- Purpose: lets a bolt clamp an aircraft's landing leg in its fork without crushing the leg, which is a hollow tube.
- Leg: tube of 30 mm outside diameter and 2 mm wall, 42CrMo4 steel. It is hardened and tempered after everything joined to it is in place. The cross hole will be drilled to suit.
- Fork: two plates, 32 mm apart inside, centred on the tube.
- Bolt: M8, square to the tube through its axis, tightened to about 16 kN.
- Landing load across the bolt: up to 4 kN.
- The leg must not rattle in the fork.
- Quantity: 24 a year.

The sleeve must take the whole clamping force, so it passes right through the tube and bears on both fork plates. It is 31.7 mm long in a 32 mm fork. The bolt draws the plates in by 0.3 mm and then clamps solid metal. The sleeve stands 0.85 mm proud of the tube on each side, so the tube itself never touches the plates.

A 14 × 2.5 tube has a 9 mm bore, the normal clearance for M8. Its section is 90 mm², so 16 kN gives about 177 MPa.

It is welded into the leg and goes through the furnace with it, so it is made of the same 42CrMo4 and hardens alike. The shape needs nothing but two square saw cuts from stock tube.

CAD program (CadQuery, mm):

```python
"""Outrigger sleeve."""

import cadquery as cq

SPOKE_TUBE = (32, 3.2)
SLEEVE_TUBE = (14, 2.5)
SLEEVE_SHORT = 0.3


def sleeve_length(host):
    """Of a sleeve in a fork whose plates lie on the flanks of the tube host."""
    return host[0] - SLEEVE_SHORT


d, wall = SLEEVE_TUBE

result = (
    cq.Workplane("YZ")
    .circle(d / 2)
    .circle(d / 2 - wall)
    .extrude(sleeve_length(SPOKE_TUBE) / 2, both=True)
)
```
